A pool robot's bottom lid closes against the foot of its filter cartridge. This gasket keeps dirt from passing between them. Datum: the lid's centre and its flat upper face, in mm; x is the long way.

- The cartridge's two end walls stand 2.0 above the lid, at x = ±151.8 to ±154.0.
- Along both long sides, filter panels stand between y = ±75.5 and ±92.5. Their feet are 3.0 above the lid, with thin rubber lips that reach 0.7 lower.
- A frame on the lid takes up the middle, to x = ±146 and y = ±70.
- Teeth on the lid begin at y = ±92.7. A ledge round the opening begins at x = ±154.6.
- Stays on the lid when it is taken off and rinsed.
- Two hand latches close the lid, so it must give way easily.
- Chlorinated water.
- 30,000 a year.

Two heights meet on one lid: walls at 2 mm and panel feet at 3 mm. A flat sheet 3 mm thick suits both. The end walls squeeze it by a third, the panels just stand on it, and their lips press 0.7 mm into it.

Closed-cell EPDM sponge gives way under hand latches, takes up no water and stands chlorine. A solid rubber sheet would need far more force for the same squeeze.

The ring's outside is 308.6 x 184.6 mm, just short of the ledge and the teeth. The opening is 296 x 156 mm and clears the lid's frame. That leaves strips 6.3 mm wide under the end walls and 14.3 mm wide under the panels, where the lips need room to land.

It is a flat outline in one thickness, so it is cut from self-adhesive sheet with a steel-rule die. The adhesive keeps it on the lid.

CAD program (CadQuery, mm):

```python
"""Lid gasket. Self-adhesive closed-cell EPDM sponge. The cartridge's foot squeezes it by a third, and the panels' lips stand on it."""

import cadquery as cq

FOAM_THICKNESS = 3
FOAM_OUTSIDE = (154.3, 92.3, 1)
FOAM_INSIDE = (148, 78, 3)


def centred(u, v, radius):
    """A rounded plate of half-sizes u and v, standing on the XY plane."""
    return cq.Workplane("XY").rect(2 * u, 2 * v).extrude(FOAM_THICKNESS).edges("|Z").fillet(radius)


result = centred(*FOAM_OUTSIDE).cut(centred(*FOAM_INSIDE))
```
